We need a clamp half that joins a drone's motor to the end of its arm; two halves close round the tube. The datum is the point where the motor's axis crosses the arm's axis. The tube is 20 mm outside, with a 0.6 mm wall. An 11 mm hole goes through both its walls, 12 mm inboard of the datum. Three motor leads, each 3 mm thick, enter there, and their 3.5 mm plugs must pass one at a time.

A round plate of 50 mm lies on each half, 15 mm from the arm's axis. Two M3 bolts run through plates and halves, 21 mm either side of the arm. The motor pulls with 17 N and twists with up to 0.31 N m, and it must stay square to the arm. The tube's cut edge must not chafe the leads. Yearly need: 840 in black and 120 in orange.

At 960 a year one small mould pays, provided that the upper and lower halves are the same shape. I use nylon with 30% glass.

The half is a 50 mm cup, open toward the plate, with a 2 mm rim, floor and saddle. The plate closes it, and the rim carries the load out to the plate's edge. Two 7.4 mm bosses take the bolts. Each half stops 0.3 mm short of the arm's axis, so the bolts squeeze the tube before the halves meet.

Friction alone might let the motor turn about the arm. A hollow spigot, just under 11 mm across, therefore drops into the tube's hole and fixes the angle. Its 8.4 mm bore also keeps the leads off the cut metal. The bore ends inside the tube, where the leads bend to run along the arm, and a sharp edge of glass-filled nylon could chafe them too. That edge therefore has a 0.5 mm radius, which the spigot's 1.1 mm wall allows. The two sides of the mould meet at that radius, so it must be kept free of flash.

The upright walls lean by 0.5 to 2° so that the part leaves the mould, and the corners inside the hollow have a 1 mm radius.

The model, in build123d:

```python
"""Motor pot. Half of the round clamp under a motor: rim, floor, saddle and two bolt bosses. The arm lies along x.
A hollow spigot in the arm's hole clocks the pot and keeps the leads off the tube's edge."""

from build123d import *

M3_FREE = 3.4
ARM_D = 20
BOSS_D = 7.4
SPLIT = 0.3
POT_D, POT_H, POT_WALL, POT_BOLTS = 50, 15, 2, 42
POT_FILLET = POT_WALL / 2  # in every corner of its hollow
LEAD_R, LEAD_HOLE, LEAD_PLAY, LEAD_BORE, LEAD_MOUTH = 12, 11, 0.15, 8.4, 7  # the phase leads drop into the tube inboard of the shaft
LEAD_ROUND = 0.5  # on the bore's edge inside the tube, where the leads bend; free of flash
UP = (Align.CENTER, Align.CENTER, Align.MIN)
SIDES = (-1, 1)

high, lean = POT_H - SPLIT, 0.25
with BuildPart() as hollow:
    with Locations((0, 0, SPLIT + POT_WALL)):
        Cone(POT_D / 2 - POT_WALL - lean, POT_D / 2 - POT_WALL, high - POT_WALL, align=UP, rotation=(0, 0, 90))
    Cylinder(ARM_D / 2 + POT_WALL, POT_D, rotation=(0, 90, 0), mode=Mode.SUBTRACT)
    with Locations((0, 0, SPLIT)), PolarLocations(POT_BOLTS / 2, 2, 90):
        Cone(BOSS_D / 2, BOSS_D / 2 - lean, high, align=UP, mode=Mode.SUBTRACT)
    mouth = hollow.faces().sort_by(Axis.Z)[-1]
    fillet(hollow.edges() - mouth.edges(), POT_FILLET)
with BuildPart() as pot:
    with Locations((0, 0, SPLIT)):
        Cone(POT_D / 2, POT_D / 2 - lean, high, align=UP)
    add(hollow.part, mode=Mode.SUBTRACT)
    with Locations(*[(0, s * POT_BOLTS / 2, SPLIT) for s in SIDES]):
        Cone(M3_FREE / 2 - 0.05, M3_FREE / 2 + 0.1, high, align=UP, mode=Mode.SUBTRACT)
    Cylinder(ARM_D / 2, 2 * POT_D, rotation=(0, 90, 0), mode=Mode.SUBTRACT)
    with Locations((-LEAD_R, 0, LEAD_MOUTH)):
        Cone((LEAD_HOLE - LEAD_PLAY) / 2 - 0.1, (LEAD_HOLE - LEAD_PLAY) / 2, ARM_D / 2 + 0.3 - LEAD_MOUTH, align=UP)
        Cone(LEAD_BORE / 2, LEAD_BORE / 2 + lean, POT_H - LEAD_MOUTH, align=UP, mode=Mode.SUBTRACT)
    bore_edge = pot.edges().filter_by(GeomType.CIRCLE).sort_by_distance((LEAD_BORE / 2 - LEAD_R, 0, LEAD_MOUTH))[0]
    fillet(bore_edge, LEAD_ROUND)

result = pot.part
```
